Front lever of a server's drive carrier, 120,000 a year, V0. It plugs and unplugs a connector (20 N, 4.2 mm overlap) with at most 15 N at the fingers, latches shut, and opens after a push.

Datum: x from mid-width, y back from its face, z from mid-height.

- Opening 122 wide; the next lever is 31.2 above; air passes between them.
- Hinge: 3 mm pin, x -43.5, y 9.5; the carrier's post fills z ±10.7. Swing: 42° out, 1.6° in. Spring: 140 N mm shut, 80 open.
- Carrier wall: y 22.
- Carrier's stop for the open lever: face y 16.6, x -56.3 to -52.3, z -10.5 to -1.25.
- Fixed steel catch: y 10 to 11, from the left to x -53.3, z 4.3 to 13.3.
- Latch: sprung 1 mm wire on the carrier, tip x 50.3, y 9.5, z 4.4.
- Foam pad: face y 14, x 50.5, z -7.5.
- Lock rotor: x 41.5, z 0; head 7.4, shaft 5, two keys 7 across, quarter turn; held by a 1 mm hairpin clip at y 7.7.
- Triangular lamp lens: x -53.8.

With the pin so far left, the lever multiplies force. The face is 115 mm wide, so its heel lies 14 mm from the pin, while fingers at the lock are 85 mm away. Unplugging takes 20 / (1 + 85/14), about 3 N. At 42° the heel has pushed the carrier 6.6 mm off the catch, beyond the 4.2 mm overlap.

Two flanges, 2.5 mm thick, hold the hinge eyes either side of the post. The upper one's end hooks behind the catch with 0.5 mm to spare and draws the carrier in as the lever shuts.

The latch needs no separate button. A heart-shaped cam on a tongue at the right guides the wire into a notch; a push lets it out again. A hollow boss meets the foam pad.

It is a PC-ABS V0 moulding with 2 mm walls, 2.5 mm at top and bottom, and slides form the flanges and the cam. At 27 mm high it leaves 4.2 mm for air above it. The lock's bore has pockets that stop the rotor's keys after a quarter turn.

The model, in CadQuery:

```python
"""Handle."""

import cadquery as cq
from math import cos, radians, sin, tan

T = 1
HANDLE_W, HANDLE_H, HANDLE_D, BEVEL_H, BEVEL_D = 115, 27, 6.5, 5, 2
LOCK_X, DASH_X, LAMP_X = 41.5, 49, -53.8
WALL, KNUCKLE = 2, 11  # wall; inside of the hinge knuckles
PIVOT = (-43.5, 9.5)
PIN_D = 3
OPEN = 42
PUSH = 1.6
CATCH_X = -53.3
CATCH_Y = 10
NOSE = 22
TRAY_TOP = -1.25
LATCH_Z = 4.4
LATCH_Y = 9.5
BUFFER_X, BUFFER_Z, BUFFER_W, BUFFER_T = 50.5, -7.5, 7, 8  # foam pad that the finger presses against
CAM_X, CAM_Z = 48.9, LATCH_Z - 1.3  # floor and middle of the heart cam
KEY_W, KEY_Y, KEY_END = 2.4, 3.7, 6.1  # the lock rotor's two keys and their pockets
NECK = 3.4
CLIP_D = 1
CLIP_Y = 7.7
CLIP_X = LOCK_X - 13


def across(y):
    """The plane at depth y, sketched in x and z; it faces the front."""
    return cq.Plane.named("XZ", origin=(0, y, 0))


def drafted(plane, place, outline, height, taper):
    """The outline drawn from its place on the plane to that height, narrowing by the taper."""
    normal = plane.zDir * (1 if height > 0 else -1)
    base = cq.Plane(plane.toWorldCoords(place), plane.xDir, normal)
    return cq.Workplane(base).placeSketch(outline).extrude(abs(height), taper=taper)


def post(plane, place, d, height, taper=0.5):
    """A round boss or cored hole, d across at the plane."""
    return drafted(plane, place, cq.Sketch().circle(d / 2), height, taper)


def rib(plane, place, w, h, height, taper=0.5, r=0):
    """A rib or pocket, w x h at the plane."""
    outline = cq.Sketch().rect(w, h)
    if r:
        outline = outline.vertices().fillet(r).reset()
    return drafted(plane, place, outline, height, taper)


def handle_form(inset=0):
    """The handle as a solid block; inset by its wall, the room behind it."""
    top, edge = HANDLE_H / 2, 1.25 * inset
    block = rib(across(HANDLE_D), (0, 0), HANDLE_W - 2 * inset, HANDLE_H - 2 * edge, HANDLE_D - inset, 1, 3 - 0.75 * inset)
    bevel = (
        cq.Workplane("YZ")
        .polyline([(inset, top - BEVEL_H), (inset + BEVEL_D, top), (inset, top)])
        .close()
        .extrude(HANDLE_W / 2, both=True)
    )
    block = block.cut(bevel).cut(bevel.mirror("XY"))
    if inset:  # round inside corners
        block = (
            block.edges("|X")
            .filter(lambda e: inset + 0.1 < e.Center().y < HANDLE_D - 0.1)
            .fillet(inset / 2)
        )
    return block


def lamp():
    """The triangular light of a handle."""
    return (
        cq.Sketch()
        .polygon([(-1.2, -2.6), (1.9, 0), (-1.2, 2.6), (-1.2, -2.6)])
        .vertices()
        .fillet(0.4)
        .reset()
    )


px, py = PIVOT
hook, stop = CATCH_Y + T + 0.5, NOSE - 0.4 - py
tip = 0.2 - HANDLE_W / 2
lug = py + (stop - (px - tip) * sin(radians(OPEN))) / cos(radians(OPEN))  # just clears the tray's front wall when open
tongue = NOSE - 0.6 - (CAM_X - px) * sin(radians(PUSH))  # meets that wall when pressed
inner = across(WALL)

p = handle_form().cut(handle_form(WALL))

# flanges with the hinge's eyes and the hook
flange = (
    cq.Workplane("XY", origin=(0, 0, KNUCKLE))
    .polyline([
        (CATCH_X + 2, HANDLE_D), (45, HANDLE_D), (px + 3, py + 4.4), (tip + 5, lug + 5 * tan(radians(OPEN))),
        (tip, lug), (tip, hook + 0.9), (tip + 1.5, hook), (CATCH_X + 1, hook), (CATCH_X + 2, hook - 1),
    ])
    .close()
    .extrude(HANDLE_H / 2 - KNUCKLE)
)
flange = flange.cut(
    cq.Workplane("YZ")
    .polyline([(HANDLE_D, KNUCKLE), (NOSE, KNUCKLE), (NOSE, KNUCKLE + (NOSE - HANDLE_D) * tan(radians(1)))])
    .close()
    .extrude(HANDLE_W / 2, both=True)
)
flange = flange.cut(cq.Workplane("XY").center(px, py).circle((PIN_D + 0.15) / 2).extrude(HANDLE_H / 2, both=True))
p = p.union(flange).union(flange.mirror("XY"))

# heel, which lies flat on the tray's stop when open
p = p.union(
    cq.Workplane("XY", origin=(-HANDLE_W / 2, HANDLE_D, TRAY_TOP))
    .polyline([(0, 0), (WALL, 0), (1.9, 1.9 * tan(radians(OPEN)))])
    .close()
    .extrude(-9)
)

seat = CLIP_Y - CLIP_D / 2 - 0.05
p = p.union(rib(inner, (3, 0), 68, 1.2, WALL - seat))  # spine, with the clip's barb and peg
p = p.edges(cq.selectors.BoxSelector((-32, WALL - 0.1, -1), (38, WALL + 0.1, 1), boundingbox=True)).fillet(WALL / 4)
p = p.union(rib(across(seat), (CLIP_X - 3.5, 0), 1.4, 1, -0.5, 0))
p = p.union(post(inner, (CLIP_X, 0), NECK + 0.1, WALL - 9))
p = p.union(post(inner, (BUFFER_X, BUFFER_Z), BUFFER_W, WALL + BUFFER_T + 0.4 - NOSE))  # hollow boss that meets the buffer
p = p.cut(post(across(NOSE - BUFFER_T), (BUFFER_X, BUFFER_Z), BUFFER_W - 2.8, NOSE - BUFFER_T - WALL))
p = p.union(post(inner, (LOCK_X, 0), 11.2, WALL - seat))
p = p.cut(post(across(0), (LOCK_X, 0), 9.4, -0.7, 45))  # the lock's seat
p = p.cut(post(across(0), (LOCK_X, 0), 8, -KEY_Y))

# a quarter turn for the rotor's keys
turn = (
    cq.Sketch()
    .circle(3.9)
    .push([(k * (KEY_W / 2 + 2), k * (KEY_W / 2 + 2)) for k in (-1, 1)])
    .rect(4, 4, mode="s")
    .reset()
)
p = p.cut(cq.Workplane("XZ", origin=(LOCK_X, KEY_Y, 0)).placeSketch(turn).extrude(KEY_Y - KEY_END))
p = p.cut(post(across(KEY_Y), (LOCK_X, 0), 5.4, KEY_Y - CLIP_Y, 0))

side = cq.Plane.named("YZ", origin=(HANDLE_W / 2, 0, 0))
p = p.cut(rib(side, (WALL + 2.8, CAM_Z), 6, 11, CAM_X - 1 - HANDLE_W / 2, 1))  # way out of the cam's slide
p = p.union(rib(across(WALL - 0.2), (CAM_X - 1, CAM_Z), 2.2, 9.6, WALL - 0.2 - tongue))  # tongue of the push-push latch

latch = cq.Workplane("YZ", origin=(CAM_X - 0.5, LATCH_Y, LATCH_Z))
p = p.union(  # heart
    latch.polyline([
        (-1.1, -0.7), (-0.8, -1.3), (9, -5.9), (9, -5.5), (-0.5, 3.3), (-0.9, 3), (0.5, 0.6), (0.5, -0.3), (0.2, -0.55),
    ])
    .close()
    .extrude(3.4)
)
p = p.union(  # tooth that leads the wire into its notch
    cq.Workplane("YZ", origin=(CAM_X - 0.5, LATCH_Y, LATCH_Z))
    .polyline([(-4.6, -1.6), (-1.3, 0.8), (-1.3, 1.2), (-4.6, 1.2)])
    .close()
    .extrude(3.4)
)

p = p.cut(cq.Workplane("XZ", origin=(LAMP_X, 0, 0)).placeSketch(lamp()).extrude(-WALL))
p = p.cut(cq.Workplane("XZ", origin=(DASH_X, 0, 0)).slot2D(3.2, 1).extrude(-0.4))

result = p
```
